A therapy glove gets its air through a hose from a pump unit. This part ends the hose and plugs into the unit. Pulling it out is also how a helper lets the air out.

- Datum: the mouth of the unit's socket.
- The socket is 8.5 mm in bore and 12 mm deep, and smooth from 5 to 9 mm inside the mouth.
- A spring latch, 1.4 mm thick, is centred 2.8 mm inside the mouth. It closes to 7.1 mm across.
- The hose is soft polyurethane, 4 mm bore and 7 mm outside, pushed on by hand.
- Air alternates between +150 and -80 kPa, at 5 l/min.
- An accidental tug on the hose may reach 20 N.
- Weak or wet fingers must be able to grip it.
- 30,000 a year.

Everything here is round about one axis, so a split cavity with a core pin from each end makes the whole plug in one shot of PP.

The stem is 8.4 mm across and 11 mm long, 1 mm short of the socket's floor. A groove from 2 to 3.6 mm, 7 mm across, takes the latch. With a square inner wall, the latch would block a straight pull, and the helper couldn't let the air out that way. So the groove slopes on its inner side, from 7 mm across at 3.6 mm to 8.4 mm across at 4.3 mm. The latch's spring must still hold the plug against the air's push of 8.5 N and a tug of 20 N together, which is 28.5 N, yet give way to a helper's firm pull. Both must be tried in the unit. If the latch gives way too soon, the slope must be steeper. At 7 mm, in the smooth part of the socket, a 6 mm groove holds a 6 × 1.5 O-ring. The gap of 1.25 mm squeezes its cord by 17%, which seals against pressure and suction alike.

Outside the socket is a grip 10 mm across and 20 mm long, with a waist for the fingertips. A fingertip is about 15 mm wide, and the waist is 17 mm wide at its rims and 15 mm at its floor. A grip 7 mm long would have a waist of only 4 mm, and weak or wet fingers would slip off it.

The barb has a 4.4 mm shank and a 5.2 mm crest for the 4 mm hose. A tug of 20 N on the shank's 10 mm² is about 2 MPa. The bore is 2.4 mm or more through the barb. It widens to 3.7 mm in the grip and, by its draft, to about 4.1 mm where the stem begins, so that the stem's walls are near 2 mm between its grooves and 0.9 mm under the O-ring.

The part in OpenSCAD (millimetres):

```openscad
// Hose plug. x runs along its axis into the socket. x = 0 is the barb's shoulder, and the socket's mouth is at x = 20.

$fn = 96;

DRAFT = 0.6;
// for tube of 4 mm bore
BARB_D = 4.4;
BARB_CREST_D = 5.2;
BARB_NOSE_D = 3.9;
BARB_LENGTH = 7;
BARB_CONE = 3;
AIR_BORE = 2.4;
// for the pump unit's 8.5 mm socket. Draft widens the bore to 4.1 at the stem
PLUG_GRIP_D = 10;
PLUG_GRIP = 20;
PLUG_STEM_D = 8.4;
PLUG_STEM = 11;
PLUG_BORE = 3.7;
// the groove that the socket's latch drops into
PLUG_STEP = 2;
LATCH_AT = 2;
LATCH_WIDTH = 1.6;
LATCH_D = 7;
RING_BORE = 6;
RING_GROOVE = 2;
RING_AT = 7;
SLOPE = tan(DRAFT);
eps = 1;

// A solid of revolution from points [along the axis, radius].
module turned(profile)
    rotate([0, 90, 0])
        rotate_extrude()
            polygon([for (p = profile) [p[1], p[0]]]);

// The radius of a tapered bore, d across at start.
function core_r(d, start, at) = d / 2 + SLOPE * abs(at - start);

// The outline of the hose barb from its nose to its shoulder.
barb = [
    [-BARB_LENGTH, BARB_NOSE_D / 2],
    [-BARB_LENGTH + BARB_CONE, BARB_CREST_D / 2],
    [-BARB_LENGTH + BARB_CONE + 0.1, BARB_D / 2],
    [0, BARB_D / 2]
];

ring = PLUG_GRIP + RING_AT;
end = PLUG_GRIP + PLUG_STEM;
r = PLUG_STEM_D / 2;
groove = [
    [ring - RING_GROOVE / 2, r],
    [ring - RING_GROOVE / 2, RING_BORE / 2],
    [ring + RING_GROOVE / 2, RING_BORE / 2],
    [ring + RING_GROOVE / 2, r]
];
near = PLUG_GRIP + LATCH_AT;
far = near + LATCH_WIDTH;
// the inner side slopes, so that a firm pull opens the latch
latch = [[near, r], [near, LATCH_D / 2], [far, LATCH_D / 2], [far + 0.7, r]];
grip = [
    [0, PLUG_GRIP_D / 2],
    [1.5, PLUG_GRIP_D / 2],
    [2.5, r - 0.5],
    [PLUG_GRIP - 2.5, r - 0.5],
    [PLUG_GRIP - 1.5, PLUG_GRIP_D / 2],
    [PLUG_GRIP, PLUG_GRIP_D / 2]
];
// the air bore and the wider plug bore meet at the step
bore_start = -BARB_LENGTH - eps;
bore_end = end + eps;
bore = [
    [bore_start, 0],
    [bore_start, core_r(AIR_BORE, PLUG_STEP, bore_start)],
    [PLUG_STEP, AIR_BORE / 2],
    [PLUG_STEP, PLUG_BORE / 2],
    [bore_end, core_r(PLUG_BORE, PLUG_STEP, bore_end)],
    [bore_end, 0]
];

difference() {
    turned(concat(
        [[-BARB_LENGTH, 0]],
        barb,
        grip,
        [[PLUG_GRIP, r]],
        latch,
        groove,
        [[end - 0.8, r], [end, r - 0.8], [end, 0]]
    ));
    turned(bore);
}
```
